Wanted: the wheel that presses a rubber track onto the ground. Two sit on each axle, one either side of the belt's guide lugs; 160 a year.

Measured from the middle of the track along the axle:
- the bearing's inner ring, 15 x 20 mm, ends at 41 mm, and the wheel must clamp against it;
- the hub round the bearing, 42 mm across, ends at 41 mm too, but doesn't turn, so the wheel mustn't touch it;
- the axle goes on at 14.98 mm diameter to 59 mm, with an M8 thread in its end for a button-head screw;
- the guide lugs reach out to 40 mm, the belt to 75 mm.

The belt's inner face lies 55 mm below the axle's axis. Take 700 N radially when the machine drops onto a stone. Wheels come off in the field, in mud.

One screw has to hold the wheel and clamp the bearing ring. So a 20 mm boss meets the ring at 41 mm, and the inside web starts at 60 mm, 1 mm beyond the end of the axle. The screw then pulls on the ring and never bottoms on the axle.

The rim is 110 mm across and runs from 42 to 66 mm, which clears the guide lugs by 2 mm and the hub by 1 mm. Its middle, at 54 mm, lies over the bore, so the load doesn't tip the wheel on its seat. The seat sees 700 / (15 × 18) = 2.6 MPa.

The bore is 15.04 mm, a sliding fit that comes off by hand. The screw's head sits 9 mm deep in the outer boss, out of reach of stones.

It is turned from 6061-T6, which stands wet soil bare. A 4 mm dish between 46 and 92 mm diameter is turned into the outer face and takes out some weight.

The model, in FreeCAD:

```python
"""Road wheel."""

import math

import FreeCAD as App
import Part
from FreeCAD import Vector

LEAD_IN = 0.5
WHEEL_D = 110
WHEEL_IN = 42
WHEEL_OUT = 66
WHEEL_BOSS = 46
WHEEL_DISH = 4
HUB_HALF = 41
WHEEL_BEARING = (15, 32, 9)
AXLE_HALF = 59


def broken(points):
    """An outline whose corners (a, b, chamfer) are cut off."""
    out = []
    for before, (a, b, *cut), after in zip(points[-1:] + points[:-1], points, points[1:] + points[:1]):
        if not cut:
            out.append((a, b))
        for other in (before, after) if cut else ():
            share = cut[0] / math.dist((a, b), other[:2])
            out.append((a + (other[0] - a) * share, b + (other[1] - b) * share))
    return out


def turned(points):
    """Revolves a half section of (radius, height[, chamfer]) about the Z axis."""
    corners = [Vector(r, 0, z) for r, z in broken(points)]
    section = Part.Face(Part.makePolygon(corners + corners[:1]))
    return section.revolve(Vector(0, 0, 0), Vector(0, 0, 1), 360)


def ring(outer, bore, z0, z1):
    return turned([(bore / 2, z0), (outer / 2, z0), (outer / 2, z1), (bore / 2, z1)])


WHEEL_WEB = AXLE_HALF + 7


def wheel_section(d):
    bore = WHEEL_BEARING[0] / 2 + 0.02
    return [(bore, HUB_HALF, LEAD_IN), (10, HUB_HALF), (10, WHEEL_IN), (d / 2, WHEEL_IN, 2), (d / 2, WHEEL_OUT, 2), (WHEEL_BOSS / 2, WHEEL_OUT),
            (WHEEL_BOSS / 2, WHEEL_WEB + 9, 2), (12, WHEEL_WEB + 9, 1), (12, WHEEL_WEB), (4.5, WHEEL_WEB), (4.5, AXLE_HALF + 1), (bore, AXLE_HALF + 1)]


d = WHEEL_D

part = turned(wheel_section(d))
part = part.cut(ring(d - 18, WHEEL_BOSS, WHEEL_OUT - WHEEL_DISH, WHEEL_OUT))

result = part
Part.show(result)
```
